- The deck carries the camera mast, floodlight and cable box of an underwater crawler.
- Datum: x rearward from the vehicle's middle, y to the right of its centre line, in mm.
- Rests on two 6 mm walls centred on y ±103, with M3 threads at x −118 and −16.
- Mast foot, 36 × 96, centred at (−42, 0): M5 threads at y ±30.
- Floodlight bracket: two M3 screws from above at (−102, −87) and (−102, −73).
- Cable box, 122 × 38, centred at (−70, 90): M3 threads at (−68, 76.5), (−14, 76.5) and (−14, 96). Three cable glands, 17.3 over corners, hang from it at x −89, −58 and −27, y 90. The box is lifted off with them.
- A wrapped cable along the front is tied down near y −13.
- Hoses run beyond y ±118.
- Worst load: 17 N m fore and aft from the mast.
- Fresh water; 12 needed yearly.

A flat 3 mm sheet of 316 does the job, laser-cut and drilled. Steel lets the floodlight's M3 screws thread straight into the sheet, with six turns, and needs no coating in fresh water. The outline is 130 × 218 mm, which stops 9 mm short of the hoses.

One slot, 80 × 18 mm, serves all three glands, so the box can rise with its cables attached. It leaves strips 34 and 16 mm wide at its ends. The sheet works hardest under the mast: over the foot's 96 mm, less two 5.5 mm screw holes, 17 N m gives 17,000 ÷ 128 mm³, about 133 MPa. 316 yields near 205 MPa.

The wall screws are countersunk. A 5 mm hole behind the front edge takes the cable's tie.

The model, in build123d:

```python
"""Deck."""

import math
from dataclasses import dataclass
from build123d import *

LEFT, RIGHT = -1, 1  # the sign of y; the vehicle's front is toward -x
SIDES = (LEFT, RIGHT)
UP = (0, 0, 1)
DOWN = (0, 0, -1)
COARSE = {3: 0.5, 4: 0.7, 5: 0.8, 6: 1, 10: 1.5}
CLEARANCE = {3: 3.4, 4: 4.5, 5: 5.5, 6: 6.6, 8: 9}
PLATE = 6
SHEET = 3
INNER_Y = 100
OVERHANG = 3  # of the deck beyond the walls' outer faces
DECK_FRONT = -132
DECK_REAR = -2
DECK_Y = INNER_Y + PLATE + OVERHANG
DECK_SCREW_X = (-118, -16)
TIE_HOLE = 6
BOX_X = -70
BOX_W = 38
BOX_Y = DECK_Y - BOX_W / 2
FLOOR_PORTS = {"left": -19, "flood": 12, "camera": 43}  # a spanner goes between them
BOX_FIXINGS = ((2, -13.5), (56, -13.5), (56, 6))
HEAD_X = -42
FOOT_SCREW_Y = 30
FLOOD_X = -102
FLOOD_Y = -80
BRACKET_SCREW_Y = 7
EDGE_HOLE_X, EDGE_HOLE_Y = DECK_FRONT + 12, -13  # for the cable's tie


@dataclass(frozen=True)
class Hole:
    """Drilled d across from at, along a direction, to depth at full diameter."""

    at: tuple
    along: tuple
    d: float
    depth: float
    through: bool = True
    tap: float = 0
    pitch: float = 0
    tap_depth: float = 0
    sink: float = 0
    ream: bool = False


def sunk(at, along, m, depth):
    """For a countersunk screw ISO 10642."""
    return Hole(at, along, CLEARANCE[m], depth, sink=round(2.24 * m + 0.1, 1))


def tapped(at, along, m, depth, through=False, pitch=None):
    pitch = pitch or COARSE[m]
    return Hole(at, along, round(m - pitch, 1), depth if through else depth + 1.6 * pitch, through, m, pitch, depth)


def half_section(outside, bore=()):
    """The section of a turned piece from its (diameter, z) rows, both in rising z."""
    inside = bore or [(0, outside[0][1]), (0, outside[-1][1])]
    with BuildSketch(Plane.XZ) as section:
        Polygon(*[(d / 2, z) for d, z in [*outside, *inside[::-1]]], align=None)
    return section.sketch


def drill(holes):
    for h in holes:
        rows = [(h.sink, 0), (h.d, (h.sink - h.d) / 2)] if h.sink else [(h.tap, 0), (h.tap, h.tap_depth)] if h.tap else [(h.d, 0)]
        if not (h.tap and h.through):
            rows += [(h.d, h.tap_depth)] * bool(h.tap) + [(h.d, h.depth)]
        point = 0 if h.through else 0.3 * h.d
        with BuildPart(mode=Mode.PRIVATE) as cutter:
            revolve(half_section(rows, [(0, 0), (0, h.depth + point)]), Axis.Z)
        with Locations(Plane(h.at, z_dir=h.along)):
            add(cutter.part, mode=Mode.SUBTRACT)


def bend(before, here, after, r):
    """Start, middle and end of the arc that rounds a corner."""
    here = Vector(here)
    back, on = (Vector(before) - here).normalized(), (Vector(after) - here).normalized()
    half = math.radians(back.get_angle(on)) / 2
    return here + back * (r / math.tan(half)), here + (back + on).normalized() * (r / math.sin(half) - r), here + on * (r / math.tan(half))


def join_up(start, arcs):
    for arc in arcs:
        if (arc[0] - start).length > 1e-6:
            Line(start, arc[0])
        if (arc[2] - arc[0]).length > 1e-6:
            ThreePointArc(*arc)
        start = arc[2]


def outline(points, z=0):
    """A flat face through (x, y, corner radius) points, at height z."""
    arcs = [bend(points[k - 1][:2], (x, y), points[(k + 1) % len(points)][:2], r) for k, (x, y, r) in enumerate(points)]
    with BuildSketch(Plane.XY.offset(z)) as face:
        with BuildLine():
            join_up(arcs[-1][2], arcs)
        make_face()
    return face.sketch


def oblong(w, h, r, x=0, y=0):
    return [(x - w / 2, y - h / 2, r), (x + w / 2, y - h / 2, r), (x + w / 2, y + h / 2, r), (x - w / 2, y + h / 2, r)]


DECK_SCREWS = [(x, s * (INNER_Y + PLATE / 2)) for s in SIDES for x in DECK_SCREW_X]
BRACKET_SCREWS = [(FLOOD_X, FLOOD_Y + s * BRACKET_SCREW_Y) for s in SIDES]
DECK_HOLES = [sunk((x, y, SHEET), DOWN, 3, SHEET) for x, y in DECK_SCREWS] + [tapped((x, y, SHEET), DOWN, 3, SHEET, True) for x, y in BRACKET_SCREWS]


def deck_blank():
    first, last = min(FLOOR_PORTS.values()), max(FLOOR_PORTS.values())
    with BuildSketch() as blank:
        add(outline(oblong(DECK_REAR - DECK_FRONT, 2 * DECK_Y, 2, (DECK_FRONT + DECK_REAR) / 2)))
        with Locations((BOX_X + (first + last) / 2, BOX_Y)):
            SlotCenterToCenter(last - first, 18, mode=Mode.SUBTRACT)  # for the junction box's penetrators
        with Locations(*[(BOX_X + x, BOX_Y + y) for x, y in BOX_FIXINGS]):
            Circle(CLEARANCE[3] / 2, mode=Mode.SUBTRACT)
        with Locations((HEAD_X, -FOOT_SCREW_Y), (HEAD_X, FOOT_SCREW_Y)):
            Circle(CLEARANCE[5] / 2, mode=Mode.SUBTRACT)
        with Locations((EDGE_HOLE_X, EDGE_HOLE_Y)):
            Circle(TIE_HOLE / 2 - 0.5, mode=Mode.SUBTRACT)
    return blank.sketch


with BuildPart() as deck:
    extrude(deck_blank(), SHEET, UP)
    drill(DECK_HOLES)

result = deck.part
```
